This is the lid of a racing quadcopter's body, and an action camera of up to 120 g is strapped on it, with a strap up to 16 mm wide. Measured from the craft's centre, x rearward, it rests on four posts tapped M3 at (±28.25, ±18.5) mm. It also steadies two upright walls 2 mm thick, whose tabs, 3.4 mm wide and 2 mm high, come up at (±24.2, ±14.5) mm. In front, between these walls, the pilot's own video camera tilts up through the lid's level. Its upper edge is rounded: at that level it is up to 25 mm wide at x = −32 mm and 22.6 mm at x = −26 mm, and it rounds off to its end at x = −24.6 mm; the lid must leave it free. Nothing may stand proud where the action camera sits. Some pilots will want to mount an upright antenna jack with a 6.35 mm thread on the centre line, behind the camera. At 10 g the camera pulls with 12 N. Make it light and cheap, for 3,000 craft a year.

A flat lid with 12 N on it doesn't need a costly sheet. I use 2 mm phenolic laminate, routed and countersunk.

The screw holes are sunk to 5 mm, so small-headed M3 screws lie flush under the camera. The tab slots are 3.6 × 2.2 mm with relieved corners, and about 1 mm of laminate remains between them and the countersinks.

The plate measures 64.6 × 45 mm over the posts and is waisted to 32 mm, where only the strap needs material. In front it is cut back between the walls, to x = −16.5 mm on the centre line, so that the pilot's camera can tilt. The opening narrows rearward with the camera; at x = −26 mm it is 23.8 mm wide, which leaves 0.6 mm on each side. Two slots 18 mm long and 3.2 mm wide take the strap, with about 2 mm of edge outside them. A 6.5 mm hole at x = 16.3 mm accepts the upright jack. There are also two short slots and two chevron openings.

CAD program (build123d, mm):

```python
"""Top plate."""

from build123d import *

PLATE_T = 2
M3_CLEAR = 3.2
POST_X, POST_Y = 28.25, 18.5
TOP_PLATE = [(-16.5, 8.9, 11), (-32.3, 13.9, 3.2), (-32.3, 22.5, 4.5), (-24.5, 22.5, 12), (0, 12, 45),
             (24.5, 22.5, 12), (32.3, 22.5, 4.5), (32.3, 12, 3.2), (24, 12, 10), (15.4, 8.8, 2), (22.4, 3, 6)]
TOP_SLOTS, TOP_SLOT_Y, TOP_SLOT_W = [(-2.6, 18), (12.5, 5)], 12.2, 3.2  # (middle, length)
CHEVRON, CHEVRONS_X = [(0, 0, 1.2), (-6.1, 6, 1.7), (-8.8, 3.2, 1.7), (-5.5, 0, 0.8)], (-2.4, 9.6)
TOP_HOLE, TOP_HOLE_X = 6.5, 16.3  # for an upright SMA jack
SINK_HEAD = 5
TAB = 3.4
TAB_PLAY = 0.2
TOP_TAB_X = 24.2  # set in, to leave 1 mm of laminate beside the countersinks and to the edge
RELIEF, RELIEF_IN = 1, 0.25  # drilled corners let square tabs into routed slots
CAGE = 27  # between the side plates
SIDE_Y = (CAGE + PLATE_T) / 2
ROTORS = [(1, 1, -1, -8), (-1, 1, 1, 35), (1, -1, 1, 63), (-1, -1, -1, -69)]  # side in x, side in y, hand (1 anticlockwise), angle
QUARTERS = [(a, b) for a, b, _, _ in ROTORS]
POSTS = [(a * POST_X, b * POST_Y) for a, b in QUARTERS]
TOP_TABS = [(a * TOP_TAB_X, b * SIDE_Y) for a, b in QUARTERS]
TAB_SLOT = (TAB + TAB_PLAY, PLATE_T + TAB_PLAY)


def both_sides(half):
    """Corners on one side of the x axis, followed by their mirror images."""
    return [*half, *((x, -y, r) for x, y, r in reversed(half) if y)]


def outline(corners):
    with BuildSketch() as sketch:
        area = sum(p[0] * q[1] - q[0] * p[1] for p, q in zip(corners, [*corners[1:], corners[0]]))
        Polygon(*[c[:2] for c in corners][::1 if area > 0 else -1], align=None)
        for x, y, r in corners:
            if r:
                fillet(sketch.vertices().sort_by_distance((x, y, 0))[0], r)
    return sketch.sketch


def relief_corners(w, h):
    return [(a * (w / 2 - RELIEF_IN), b * (h / 2 - RELIEF_IN)) for a, b in QUARTERS]


def tab_slot(w, h):
    with BuildSketch() as slot:
        Rectangle(w, h)
        with Locations(*relief_corners(w, h)):
            Circle(RELIEF / 2)
    return slot.sketch


TOP_CORNERS = both_sides(TOP_PLATE)

with BuildPart() as plate:
    with BuildSketch():
        add(outline(TOP_CORNERS))
        for x, length in TOP_SLOTS:
            with Locations((x, TOP_SLOT_Y), (x, -TOP_SLOT_Y)):
                SlotOverall(length, TOP_SLOT_W, mode=Mode.SUBTRACT)
        with Locations(*[(x, 0) for x in CHEVRONS_X]):
            add(outline(both_sides(CHEVRON)), mode=Mode.SUBTRACT)
        with Locations((TOP_HOLE_X, 0)):
            Circle(TOP_HOLE / 2, mode=Mode.SUBTRACT)
        with Locations(*TOP_TABS):
            add(tab_slot(*TAB_SLOT), mode=Mode.SUBTRACT)
    extrude(amount=PLATE_T)
    with Locations(*[(x, y, PLATE_T) for x, y in POSTS]):
        CounterSinkHole(M3_CLEAR / 2, SINK_HEAD / 2, counter_sink_angle=90)

result = plate.part
```
